This shaft carries the drive from a differential to the farther wheel of a field robot's axle. Quantity: two a year.

Distances run inward from the wheel's steering axis.
- Universal joint: an 8 mm socket whose floor is at 10.5 mm, with a 3 mm cross pin at 15.5 mm. The wheel's bearings hold the joint in place.
- Ball bearing with an 8 mm bore, from 21 to 28 mm. It must not take thrust.
- Drive cup on the differential: an 8 mm bore with its mouth at 138 mm and its floor at 149 mm. A slot for a 3 mm cross pin runs from the mouth to 144.5 mm.
- The differential floats by 0.25 mm each way, and assembly adds some scatter.
- Torque: 3.25 N·m at the peak, in both directions, at about 130 rpm.
- The outer end runs in the open, in wet soil.

Only one end may be fixed lengthwise. The joint's pin holds the shaft, and the pin at the cup slides in its slot.

I set that sliding pin at 142 mm. It then stands 1 mm off the slot's floor and 2.5 mm inside the mouth, which swallows the float and the scatter. The shaft ends 4.5 mm beyond each pin, so it is 135.5 mm long and stops 0.5 mm short of the joint's floor and 2.5 mm short of the cup's.

One plain diameter of 8 mm suits joint, bearing and cup, so there are no steps to turn: 303 stainless bar is faced to length, ground, and cross-drilled 3 mm at both ends. It stands the wet without a coating that would upset the fits.

The cross holes are the weak sections. There 3.25 N·m gives 3,250 / 68.5 = about 47 MPa in shear, which 303 carries with room to spare. Small chamfers lead the ends into their bores.

The model, in build123d:

```python
"""Long half shaft. Origin on its inner end, 146.5 mm from the steering axis; z runs outward, to the joint."""

import math
from build123d import *

X = Vector(1, 0, 0)
SIDES = (1, -1)
LEAD_IN = 0.4
FLOAT = 1  # beside a bush, bearing or drive pin that carries no thrust
PIN_D = 3
KINGPIN_X = 150
SHAFT_D = 8
JOINT_SOCKET = 11  # the shaft's outer end, 0.5 off the socket's floor
JOINT_PIN = 15.5
DIFF_X = 34
DIFF_HALF = 25
CUP_START = 7
CUP_L = 14
CUP_SLOT = 6.5
CUP_SLOT_FLOOR = DIFF_HALF + CUP_START + CUP_L - CUP_SLOT  # from the differential's middle
CUP_PIN = CUP_SLOT_FLOOR + FLOAT + PIN_D / 2  # the half shaft's pin plunges in the slot
SHAFT_PIN = JOINT_PIN - JOINT_SOCKET  # cross holes, from a shaft's ends
HALF_SHAFT = {s: KINGPIN_X - JOINT_SOCKET - s * DIFF_X - CUP_PIN + SHAFT_PIN for s in SIDES}
CUT = Mode.SUBTRACT
STANDING = (Align.CENTER, Align.CENTER, Align.MIN)


def along(at, way, across=None):
    """A place whose z points that way."""
    return Plane(origin=at, x_dir=across, z_dir=way).location


def outline(corners, plane=Plane.XY):
    """A sketch of a polygon whose corners (u, v, radius) are rounded."""
    points, turns = [Vector(c[0], c[1]) for c in corners], []
    for k, (corner, here) in enumerate(zip(corners, points)):
        back, on = (points[k - 1] - here).normalized(), (points[(k + 1) % len(points)] - here).normalized()
        radius, half = corner[2] if len(corner) > 2 else 0, math.radians(back.get_angle(on)) / 2
        reach = radius / math.tan(half)
        turns.append((here + back * reach, here + (back + on).normalized() * (radius / math.sin(half) - radius), here + on * reach) if radius else (here,))
    with BuildSketch(plane) as sketch:
        with BuildLine():
            for k, turn in enumerate(turns):
                if (turn[0] - turns[k - 1][-1]).length > 1e-6:
                    Line(turns[k - 1][-1], turn[0])
                if len(turn) > 1:
                    ThreePointArc(*turn)
        make_face()
    return sketch.sketch


def rod(points, way, d, length, mode=Mode.ADD):
    with Locations(*(along(p, way) for p in points)):
        Cylinder(d / 2, length, align=STANDING, mode=mode)


def drill(points, way, d, depth):
    rod(points, way, d, depth, CUT)


def chamfered(profile):
    """A turned profile (r, z) with the chamfers that its corners (r, z, size) ask for."""
    points = []
    for k, (r, z, *size) in enumerate(profile):
        for other in (profile[k - 1], profile[(k + 1) % len(profile)]) if size else ():
            share = size[0] / math.dist(other[:2], (r, z))
            points.append((r + (other[0] - r) * share, z + (other[1] - z) * share))
        points += [] if size else [(r, z)]
    return points


def turned(profile, at=Location(), mode=Mode.ADD):
    revolve(outline(chamfered(profile), Plane(at * Plane.XZ.location)), Axis.Z.located(at), mode=mode)


def peg(d, z, lead=LEAD_IN):
    return [(0, z[0]), (d / 2, z[0], lead), (d / 2, z[1], lead), (0, z[1])]


length = HALF_SHAFT[-1]

with BuildPart() as shaft:
    turned(peg(SHAFT_D, (0, length)))
    drill([(-SHAFT_D, 0, z) for z in (SHAFT_PIN, length - SHAFT_PIN)], X, PIN_D, 2 * SHAFT_D)

result = shaft.part
```
